A bench-top plate handler's base carries the turning column, two rack pods and the electronics. Sizes are in mm from the column's axis at bench level, x rearward.
- Two 68 x 15 bearings, 30 apart, top face at 130. Their retaining plate takes four M5 on a 58 square. A 58 locknut and its 70 socket enter from below, to 65.
- Column moment: 177 N x 457 mm = 81 N m.
- Pods at ±135°: legs end at 48; M8 screws 207 out, 50 to each side; 6 mm dowels at 30.
- M8 feet at (-125, 0) and (158, ±88), nuts at 36.
- Screws: supply (-10 ±38.5, 93); board 102 x 138 about (124, 0); panel x 168.5, y 0 and ±48.
- Bushings for 19 mm holes, panels to 6.3: (48, -83); 126 and 205 out at -135°.
- Cable tie mounts, M3: (74, -86); 100 out at -135°.
- Covers lap the edge against spills.
- 150 a year.

The bearing seat stands high above a wide, low floor. From solid this would be a block 94 mm deep, mostly cut away, so I sand-cast it in A356 aluminium, with about 1.5° of draft and a 6 mm fillet at the tower's foot. Floor, tower top and bearing seat are machined in one set-up, which keeps the column square to the pods.

The moment puts 81 / 0.045 = 1.8 kN on each bearing, only 1,800 / (68 x 15) = 1.8 MPa on its seat. The tower's wall is 14 mm at the top, which leaves 4.5 mm on either side of the M5 threads. The lower bearing stands on a 5 mm ledge, above a 72 mm well for the socket.

The floor is 12 mm thick, and 6 mm over the cable grooves, so the bushings can snap in. Its edge steps down 4 mm, and the covers lap below floor level. Across the pod tongues this step is a gutter that drains off their sides.

CAD program (CadQuery, mm):

```python
"""Base."""

import math
import cadquery as cq

SIDES = (-1, 1)


def grid(w, h, x=0, y=0):
    return [(x + i * w / 2, y + j * h / 2) for i in SIDES for j in SIDES]


def turn(angle, points):
    """Points turned about the origin."""
    c, s = math.cos(math.radians(angle)), math.sin(math.radians(angle))
    return [(x * c - y * s, x * s + y * c) for x, y in points]


PLATE_T = 9.53
SKIN = 3
CLEAR = {2: 2.4, 2.5: 2.9, 3: 3.4, 4: 4.5, 5: 5.5, 6: 6.6, 8: 9}
EDGE_BREAK, CAST_BREAK = 0.4, 1  # chamfers on the cut edges that a hand meets; wider along a cast outline, which strays
PRESS = 0.02  # holes for m6 dowels are reamed so much under size
BUSHING_D = 19
TIE_TAP = 7
SKIRT_ROWS = [(33, 28), (124, 14), (135, 1.5), (139.5, 1)]  # height and inset of the pods' skirts; only the first height counts here, and sets the floor's underside
FRAME_Z = SKIRT_ROWS[0][0] + SKIN
CAST_DRAFT = 1.5
CAST_STOCK = 3
LEG_PITCH = 20
DOCKS = [(207, s * 50) for s in SIDES]
DOWELS = [(207, s * (50 - LEG_PITCH)) for s in SIDES]
BASE_R, BASE_REAR, BASE_Z, TOWER_R, TOWER_Z, COLLAR_R = 150, 190, FRAME_Z + 12, 48, 130, 70
TONGUE_L, TONGUE_W, TONGUES = 232, 130, (135, 225)
KERB_IN, GUTTER_W, GUTTER_Z = 4, 14, BASE_Z - 4  # the covers lap down over the floor's edge, and spills run off the sides of the tongues
BEARING_D = 68
BEARING_W = 15
SPACER_H = 30
TOWER_BORE, TOWER_CHAMFER = BEARING_D - PRESS, 1  # N7
SEAT_Z, NUT_RING = TOWER_Z - 2 * BEARING_W - SPACER_H, 5
NUT_Z = SEAT_Z - NUT_RING
DRIVE_Z = TOWER_Z + PLATE_T
COVER_FOOT = BASE_Z - 9
COVER_DRAFT = 3
BASE_FEET = [(-125, 0), (158, -88), (158, 88)]
DRIVE_SCREWS = grid(58, 58)
SUPPLY_SCREWS = [(-10 + s * 38.5, 93) for s in SIDES]
BOARD_HOLES = grid(102, 138, 124)
LOOM_ANGLE, LOOM_R, LOOM_GROOVE = -60, 96, (26, 6)
LOOM_HOLE, POD_HOLES = turn(LOOM_ANGLE, [(LOOM_R, 0)]), turn(TONGUES[1], [(126, 0), (205, 0)])
NUT_WELL, LOOM_WELL = 72, 84  # the loom turns up into the spindle over the chamfered step between them
BASE_TIES = [(74, -86), *turn(TONGUES[1], [(100, 0)])]
PANEL_X = BASE_REAR - SKIN - (BASE_Z - COVER_FOOT) * math.tan(math.radians(COVER_DRAFT))
PANEL_SCREWS = [(PANEL_X - 18, y) for y in (-48, 0, 48)]


def level(z):
    return cq.Workplane("XY", origin=(0, 0, z))


def drills(points, d, top=TOWER_Z, depth=TOWER_Z):
    return level(top).pushPoints(points).circle(d / 2).extrude(-depth)


def base_plan(z):
    """The floor's outline, with its rear corners rounded to 30."""
    slope = math.atan2(BASE_R - 92, BASE_REAR - 60)
    c, s = math.cos(slope), math.sin(slope)
    a, b = 30 * math.tan(slope / 2), 30 * math.tan((math.pi / 2 - slope) / 2)
    return (
        level(z)
        .moveTo(0, -BASE_R)
        .lineTo(60 - a, -BASE_R)
        .tangentArcPoint((60 + a * c, -BASE_R + a * s), relative=False)
        .lineTo(BASE_REAR - b * c, -92 - b * s)
        .tangentArcPoint((BASE_REAR, -92 + b), relative=False)
        .lineTo(BASE_REAR, 92 - b)
        .tangentArcPoint((BASE_REAR - b * c, 92 + b * s), relative=False)
        .lineTo(60 + a * c, BASE_R - a * s)
        .tangentArcPoint((60 - a, BASE_R), relative=False)
        .lineTo(0, BASE_R)
        .threePointArc((-BASE_R, 0), (0, -BASE_R))
        .close()
    )


def base_casting():
    """A floor with a tongue for each pod, and the bearing tower."""
    tongues = (
        level(FRAME_Z)
        .polarArray(TONGUE_L - TONGUE_W / 2, TONGUES[0], TONGUES[1] - TONGUES[0], 2)
        .rect(TONGUE_W, TONGUE_W)
        .extrude(-1)
    )
    plan = (
        base_plan(FRAME_Z)
        .extrude(-1)
        .union(tongues)
        .edges("|Z")
        .edges(cq.selectors.BoxSelector((-300, -300, 0), (-1, 300, FRAME_Z)))
        .fillet(8)
    )
    floor = (
        plan.faces(">Z")
        .wires()
        .toPending()
        .extrude(BASE_Z + CAST_STOCK - FRAME_Z, combine=False, taper=CAST_DRAFT)
    )
    floor = floor.faces("<Z").edges().chamfer(CAST_BREAK)
    tower = cq.Solid.makeCone(TOWER_R + 2, TOWER_R, TOWER_Z - BASE_Z, pnt=cq.Vector(0, 0, BASE_Z))
    top = BASE_Z + CAST_STOCK
    return (
        floor.union(cq.Workplane(obj=tower))
        .edges(cq.selectors.BoxSelector((-55, -55, top - 1), (55, 55, top + 1), boundingbox=True))
        .fillet(6)
    )


base = base_casting()
base = base.cut(level(BASE_Z).circle(2 * BASE_R).circle(COLLAR_R).extrude(TOWER_Z - BASE_Z))

# the bore: nut well, cast core, bearing seat
well_z = FRAME_Z + LOOM_GROOVE[1]
core = [(30 + 2 * (z - FRAME_Z) / (TOWER_Z - FRAME_Z), z) for z in (NUT_Z, SEAT_Z)]
bore = (
    cq.Workplane("XZ")
    .polyline([
        (0, FRAME_Z),
        (NUT_WELL / 2 + EDGE_BREAK, FRAME_Z),
        (NUT_WELL / 2 + EDGE_BREAK, well_z),
        (NUT_WELL / 2, well_z + EDGE_BREAK),  # the socket goes over the whole locknut
        (NUT_WELL / 2, NUT_Z),
        *core,
        (TOWER_BORE / 2, SEAT_Z),
        (TOWER_BORE / 2, TOWER_Z - TOWER_CHAMFER),
        (TOWER_BORE / 2 + TOWER_CHAMFER, TOWER_Z),
        (0, TOWER_Z),
    ])
    .close()
    .revolve(360, (0, 0, 0), (0, 1, 0))
)
base = base.cut(bore)

# the gutter round the floor
floor = (
    base_plan(GUTTER_Z)
    .offset2D(-KERB_IN)
    .extrude(BASE_Z - GUTTER_Z)
    .faces(">Z")
    .edges()
    .chamfer(EDGE_BREAK)
)
gutter = base_plan(GUTTER_Z).offset2D(GUTTER_W - KERB_IN).extrude(BASE_Z - GUTTER_Z).cut(floor)
base = base.cut(gutter)

# the loom's grooves, from below
groove = (
    level(FRAME_Z)
    .center(LOOM_R / 2, 0)
    .slot2D(LOOM_R + LOOM_GROOVE[0], LOOM_GROOVE[0])
    .extrude(LOOM_GROOVE[1])
    .union(level(FRAME_Z).circle(LOOM_WELL / 2).extrude(LOOM_GROOVE[1]))
    .rotate((0, 0, 0), (0, 0, 1), LOOM_ANGLE)
)
base = base.cut(groove)
base = base.cut(level(FRAME_Z).pushPoints(POD_HOLES).circle(LOOM_GROOVE[0] / 2).extrude(LOOM_GROOVE[1]))
rims = [e for w in base.faces("<Z").val().innerWires() for e in w.Edges()]
base = base.newObject(rims).chamfer(EDGE_BREAK)

base = base.cut(drills(LOOM_HOLE + POD_HOLES, BUSHING_D))
base = base.cut(drills(BASE_TIES, 3, BASE_Z, TIE_TAP))
base = base.cut(drills(DRIVE_SCREWS, 5, DRIVE_Z, PLATE_T + 15))
base = base.cut(drills(BASE_FEET, 8))
for angle in TONGUES:
    base = base.cut(drills(turn(angle, DOCKS), CLEAR[8]))
    base = base.cut(drills(turn(angle, DOWELS), 6 - PRESS))
base = base.cut(drills(SUPPLY_SCREWS, CLEAR[3]))
base = base.cut(drills(PANEL_SCREWS, 4))
base = base.cut(drills(BOARD_HOLES, 3))

result = base
```
